At each end of a paint sprayer's suction hose, this part has to grip the hose onto a barbed tail so that it neither pulls off nor lets in air. The hose is 27 mm outside and 19 mm inside, with a polyethylene-lined rubber wall; from the tail's shoulder, where the hose ends, the 20.4 mm barbs reach up to 26 mm along it. The joint sees suction only, but also site knocks, wet and splashed thinners, and with two to a machine the need is 6,000 a year.

A plain ring crimped over the hose does this without a screw to work loose or catch a hand. It is cut from aluminium 5052-H32 tube, which is soft enough to be pressed inwards and does not rust.

The ring has to slide over the hose before the tail goes in, and a 27 mm bore would be the hose's own outside, with no clearance for a hose slightly over size. The barbs also swell the hose, to √(27² − 19² + 20.4²) = 28 mm. The bore is therefore 29 mm, which leaves 1 mm all round the bare hose and 0.5 mm round the swollen one. The crimp must then close the bore to 27 mm or less. With the barbs inside, that leaves at most (27 − 20.4) / 2 = 3.3 mm for a 4 mm wall, so the hose is squeezed by at least about a sixth.

At 26 mm long it covers all the barbs, so each of them bites. The wall is 1.5 mm, which brings the outside to 32 mm before the crimp.

The model, in FreeCAD:

```python
"""Ferrule."""

import FreeCAD as App
import Part
from FreeCAD import Vector

HOSE_D = 27
CLEARANCE = 2  # the barbs swell the hose to 28; the crimp closes the bore to 27 or less
FERRULE_D = 32
FERRULE_L = 26

bore = HOSE_D + CLEARANCE
outside = FERRULE_D
height = FERRULE_L

result = Part.makeCylinder(outside / 2, height).cut(Part.makeCylinder(bore / 2, height))
Part.show(result)
```
